- Seals the joint between a robot's cast base and the sheet-steel connector box behind it, against cement dust. Cables pass through the middle.
- Heights are from the base's foot, widths from its centre plane.
- Base end face: flat to 140 mm each side and up to 164 mm high, with an opening 124 mm to each side, from 16 to 150 mm high.
- Box front: window 128 mm to each side, from 17 to 152 mm high; flat sheet around it from 9 to 163 mm high.
- The screwed joint leaves a gap of 3.4 mm between the two faces.
- The box is pushed on from behind, so the seal must stay in place on it before the faces meet.
- 200 a year.

The gap is fixed by the screws, so the seal must be soft enough to close it without bowing the sheet. Closed-cell foam 5 mm thick is squeezed to 3.4 mm, about a third, and takes up unevenness in both faces.

The inside follows the box window, 256 x 135 mm, so no foam hangs in the cables' way. A band 8 mm wide makes the outside 272 x 151 mm. It runs from 9 to 160 mm high, which keeps it on the flat of the sheet, and at least 7 mm of its width bears on the base.

Self-adhesive foam holds the frame to the box while the box is pushed home. It is laser cut in one piece, which leaves no joints at the corners and needs no die at 200 a year. Corners are rounded, 8 mm outside and 3 mm inside.

The model, in build123d:

```python
"""Box gasket, drawn lying flat: x is the width from the base's centre plane, y the height from its foot, z the foam's thickness."""

from functools import cache
from build123d import *

CUT = Mode.SUBTRACT
FOAM_T = 5
GASKET_WIDE = 8
FRONT_WINDOW = (-128, 128, 17, 152)


def outline(points, plane=Plane.XY):
    """A face through corners (x, y) or (x, y, corner radius)."""
    face = Face(Wire.make_polygon([p[:2] for p in points]))
    for x, y, radius in (p for p in points if len(p) > 2):
        face = face.fillet_2d(radius, [face.vertices().sort_by_distance((x, y, 0))[0]])
    return plane * face


def oblong(x0, x1, y0, y1, radius=None):
    return [(x, y, radius) if radius else (x, y) for x, y in ((x0, y0), (x1, y0), (x1, y1), (x0, y1))]


def prism(points, z0, z1, plane=Plane.XY, mode=Mode.ADD):
    extrude(outline(points, plane.offset(z0)), z1 - z0, plane.z_dir, mode=mode)


def gasket(window):
    """Drawn as cut, before it is squeezed."""
    with BuildPart() as foam:
        prism(oblong(*[edge + side * GASKET_WIDE for edge, side in zip(window, (-1, 1, -1, 1))], 8), 0, FOAM_T)
        prism(oblong(*window, 3), 0, FOAM_T, mode=CUT)
    return foam.part


@cache
def make_box_gasket():
    return gasket(FRONT_WINDOW)


result = make_box_gasket()
```
